A camera hangs on four rubber dampers under a drone's belly, and this plate ties them to the body. Datum: the aircraft's centre, at the plate's lower face, y to the rear.

Above it are four belly stand-offs, 5.5 across, for 2.2 x 6.5 screws at (±10, -52) and (±22, -3), ending at +2.2, and a 4 mm locating peg at (0, -16). The dampers button into 8 mm holes in a 2.2 mm thickness at (±22.5, -42) and (±40, -10), and bulge to 14.5 below it.

A second plate hangs with its upper face at -10.5 and its underside at -12.7. It has ribs 3 high and a slot, 7 wide and 9 long, at (0, -29). If it drops by 2 mm it must be caught there. A knock puts 20 N rearward on the camera, 52 below. A camera lead may pass the right front damper. One per aircraft, 20,000 a year.

The knock gives 20 N x 54 mm = 1.1 N m at the stand-offs. Their rows are 49 mm apart, so each pair of screws sees about 22 N, and moulded ABS is enough.

The plate is a spine with two cross bars that end in 18 mm eyes round the damper holes. It is 2.2 mm thick, as the dampers' necks ask, and ribs down to 4.2 mm below it give the stiffness. They leave 3.3 mm to the ribs of the plate beneath. A low rim round each eye stays outside the damper's bulge, and a chamfer leads the button in.

At the slot a post 4.6 mm across hangs through the lower plate and ends 2 mm under it. A 9 mm washer screwed to its end overlaps the slot's 7 mm width and catches the camera. The screw heads sit in shallow spot faces, and a closed loop between the right front eye and the front screw tab guides a lead. Its gap is 5 mm wide, so a lead with a thicker plug must be threaded through before the plug is fitted.

The model, in build123d:

```python
"""Upper mount plate."""

import math
from build123d import *

SEAM_Z = 152
WALL = 1.5
DRAFT = 1
RIB = 0.9
TAP_HEAD_D = 4.2
TAP_LONG = 9.5
PILOT_D, CLEAR_D, BOSS_D = 1.75, 2.5, 4.6
BELLY_Z = -42
STANDOFF_H = 5
PEG_D = 5
SPOT_FACE = 0.7
MOUNT_SCREWS = ((-10, -52), (10, -52), (-22, -3), (22, -3))
PLATE_T, SPINE_W, EYE_D, EYE_HOLE_D = 2.2, 14, 18, 8
EYES = ((-22.5, -42), (22.5, -42), (-40, -10), (40, -10))
CROSS_BAR_Y, CROSS_BAR_W, PEG_Y = -3, 8, -16
BAR_RIBS = ((14.5, -45.4), (14.5, -38.6), (32.2, -6.1), (29.5, 0.1))  # half the length and y of the ribs between the plates
PLATE_RIB = 1.3
UPPER_RIB_H = 4.2
EYE_RIM_H = 2.2
DAMPER_D = 14.5
DAMPER_H = 10.5
EYE_LEAD = 0.3
KEEPER_Y = -29
KEEPER_DROP = 2
WASHER = (9, 3.2, 0.8)
UPPER_PLATE_Z = SEAM_Z + BELLY_Z - STANDOFF_H - PLATE_T
LOWER_PLATE_Z = UPPER_PLATE_Z - DAMPER_H - PLATE_T


def tan(degrees):
    return math.tan(math.radians(degrees))


def post(d, start, end, lean=DRAFT):
    """A drafted post or core pin on the z axis, d across at its free end, wider at its start."""
    wide = d / 2 + abs(end - start) * tan(lean)
    with BuildPart() as pin:
        with BuildSketch(Plane.XZ):
            Polygon((0, start), (wide, start), (d / 2, end), (0, end), align=None)
        revolve(axis=Axis.Z)
    return pin.part


def boss(root, face, pilot):
    """A screw boss from its root to its face, with a blind pilot hole."""
    with BuildPart() as screw_boss:
        add(post(BOSS_D, root, face))
        add(post(PILOT_D - 0.1, face, face + math.copysign(pilot, root - face), 0.5), mode=Mode.SUBTRACT)
    return screw_boss.part


def rib(a, b, root, edge, thick=RIB):
    """A drafted rib from a to b in plan, from the height of its root to that of its free edge."""
    a, b, grown = Vector(a), Vector(b), 2 * abs(edge - root) * tan(0.6)
    with BuildPart() as web:
        with BuildSketch():
            Rectangle((b - a).length + grown, thick + grown)
        extrude(amount=abs(edge - root), taper=0.6)
    return Pos((a + b) / 2 + Vector(0, 0, root)) * Rot(0, 0, math.degrees(math.atan2((b - a).Y, (b - a).X))) * Rot(180 * (edge < root), 0, 0) * web.part


def eye_bars(rear_bar_y):
    """The four damper eyes on their cross bars, as both plates have them."""
    with BuildSketch() as bars:
        with Locations(*EYES):
            Circle(EYE_D / 2)
        with Locations((0, EYES[0][1])):
            Rectangle(2 * EYES[1][0], CROSS_BAR_W + 1)
        x, y = EYES[3]
        bow = math.copysign(1, rear_bar_y - y)
        half = [(x - 12, rear_bar_y - bow * CROSS_BAR_W / 2), (x - 2, y - 2 * bow), (x + 5, y + 6 * bow), (x - 10, rear_bar_y + bow * CROSS_BAR_W / 2)]
        Polygon(*half, *[(-u, v) for u, v in half[::-1]], align=None)
        with Locations(*EYES):
            Circle(EYE_HOLE_D / 2, mode=Mode.SUBTRACT)
    return bars.sketch


def eye_leads(face, inward):
    """The chamfers that lead the dampers' buttons into the eyes."""
    return [Pos(x, y) * post(EYE_HOLE_D, face, face + inward * EYE_LEAD, 45) for x, y in EYES]


def cable_loop():
    with BuildSketch() as loop:
        Circle(11.5)
        Circle(9.5, mode=Mode.SUBTRACT)
        Polygon((0, 0), (-15, 5), (-15, -15), (15, -15), (15, -9), align=None, mode=Mode.INTERSECT)
    return loop.sketch


tab_x, tab_y = MOUNT_SCREWS[1]
with BuildPart() as plate:
    with BuildSketch():
        add(eye_bars(CROSS_BAR_Y))
        with Locations((0, (tab_y + CROSS_BAR_Y) / 2)):
            Rectangle(SPINE_W, CROSS_BAR_Y - tab_y)
        SlotCenterPoint((0, tab_y), (tab_x + 1, tab_y), 6.5)
        # the loop that guides a camera lead
        with Locations((EYES[0][0] + 3, tab_y + 6.5)):
            add(cable_loop())
        with Locations(EYES[0]):
            Circle(EYE_HOLE_D / 2, mode=Mode.SUBTRACT)
        with Locations(*MOUNT_SCREWS):
            Circle(CLEAR_D / 2, mode=Mode.SUBTRACT)
        with Locations((0, PEG_Y)):
            Circle(PEG_D / 2 - 0.3, mode=Mode.SUBTRACT)
    extrude(amount=PLATE_T)
    # ribs under the spine and the bars, running out into a rim round each eye
    add([rib((x, tab_y), (x, CROSS_BAR_Y), 0.5, 0.5 - UPPER_RIB_H, PLATE_RIB) for x in (-SPINE_W / 2 + 2, SPINE_W / 2 - 2)])
    add([rib((2 - SPINE_W / 2, y), (SPINE_W / 2 - 2, y), 0.5, -2, PLATE_RIB) for y in (KEEPER_Y, PEG_Y + 5)])
    add([rib((-x, y), (x, y), 0.5, -UPPER_RIB_H, PLATE_RIB) for x, y in BAR_RIBS])
    (x0, y0), (x1, y1) = BAR_RIBS[-1], EYES[-1]
    add([rib((way * (x0 - 0.6), y0 - 0.1), (way * (x1 - 2), y1 + EYE_D / 2 - 1), 0.5, 0.3 - UPPER_RIB_H, PLATE_RIB - 0.2) for way in (-1, 1)])
    rim = post(EYE_D - 0.9, 0.5, -EYE_RIM_H, 2) - post(DAMPER_D + 0.2, -EYE_RIM_H, 0.5, 2)
    add([Pos(x, y) * rim for x, y in EYES])
    add([Pos(x, y) * post(TAP_HEAD_D + 0.3, 0, SPOT_FACE, 2) for x, y in MOUNT_SCREWS], mode=Mode.SUBTRACT)
    add(eye_leads(0, 1), mode=Mode.SUBTRACT)
    # the anti-drop post hangs free through the lower plate; its washer catches that before a button can pull out
    end, pilot = LOWER_PLATE_Z - KEEPER_DROP - UPPER_PLATE_Z, TAP_LONG - WASHER[2] + 0.8
    add(Pos(0, KEEPER_Y) * boss(0, end, pilot))
    add(Pos(0, KEEPER_Y) * post(CLEAR_D, PLATE_T, end + pilot + WALL), mode=Mode.SUBTRACT)

result = plate.part
```
